- Glued under the lid of a rover's battery box, this part keeps the contents in their pockets if the rover tips over.
- Datum: box floor, middle of the box.
- Lid's underside: 318 mm up.
- Two batteries, 22 kg each, 204 mm high, from 10 to 180 mm either side of the middle. A cover recess takes the middle 50 mm of each top.
- A receiver, 1.3 kg, 200 mm high, from 200 to 255 mm towards one end. Its two plugs, up to 15 mm across, stand 32 mm either side of the centre line, and leads pass 23 mm from it.
- Case heights vary by up to 2 mm, and the lid must still close.
- The box's mouth is 534 mm long, and the lid may go on either way round.
- Ten a year, for use at -25 °C.

The plugs and leads leave only a strip down the centre, so the hold-down is a beam on edge. It is 40 mm thick, which keeps 3 mm off the nearest lead.

Its height is 318 - 200 - 2 = 116 mm, so its ends stop 2 mm above the receiver. The middle is relieved by 4 mm over a length of 380 mm, because the batteries are taller, and has the same 2 mm of play. The lid therefore closes on any case within the scatter.

The beam is 510 mm long. That covers the receiver to its far edge and clears the mouth by 12 mm at each end. Both ends are alike, so the lid can be turned round.

Upside down, each battery rests 216 N on 120 x 40 mm, or 45 kPa, which rigid foam bears. The beam is routed in one set-up from board.

The model, in build123d:

```python
"""Battery hold-down. Its ends reach down to the receiver, its middle is relieved for the taller batteries.

It is drawn lying on its side: x runs along the box, y up and z across the box. The origin is the middle of one side face,
260 mm above the box floor and 20 mm off the centre line.
"""

from build123d import *

TYRE_D = 370
AXLE_Z = TYRE_D / 2
BAR_H = 60
SHEET = 3
GASKET_FITTED = 2
FLOOR_TOP = AXLE_Z - BAR_H / 2
POST_H = BAR_H + GASKET_FITTED
LID_Z = FLOOR_TOP + POST_H
DECK_Z = LID_Z + SHEET
SEAM_Z = 585
BOX_FLOOR_T = 35
PLUG_H = 12
FOAM_CORNER = 6.5
LOAD_Z = DECK_Z + BOX_FLOOR_T
BATTERY = (170, 260, 204)
BATTERY_X = 95
RECEIVER = (55, 135, 200)
CASE_PLAY = 2  # over receiver and batteries, for the scatter of their cases
HOLD_DOWN_L, HOLD_DOWN_T = 510, 40  # a beam under the lid, alike at both ends, keeps batteries and receiver in their pockets
HOLD_DOWN_H = SEAM_Z - PLUG_H - LOAD_Z - RECEIVER[2] - CASE_PLAY
HOLD_DOWN_RELIEF, HOLD_DOWN_STEP = 2 * (BATTERY_X + BATTERY[0] / 2 + 10), BATTERY[2] - RECEIVER[2]
CUT = Mode.SUBTRACT
UP = (Align.CENTER, Align.CENTER, Align.MIN)


def rounded(length, width, radius, z=0, at=(0, 0)):
    """A rectangle with round corners at height z."""
    with BuildSketch(Plane.XY.offset(z)) as sketch:
        with Locations(at):
            RectangleRounded(length, width, radius)
    return sketch.sketch


def block(length, width, z0, z1, mode=Mode.ADD):
    """A box along Z at each of the current locations."""
    with Locations((0, 0, z0)):
        Box(length, width, z1 - z0, align=UP, mode=mode)


with BuildPart() as hold_down:
    block(HOLD_DOWN_L, HOLD_DOWN_H, 0, HOLD_DOWN_T)
    extrude(rounded(HOLD_DOWN_RELIEF, 20, FOAM_CORNER, 0, (0, HOLD_DOWN_STEP - HOLD_DOWN_H / 2 - 10)), HOLD_DOWN_T, mode=CUT)

result = hold_down.part
```
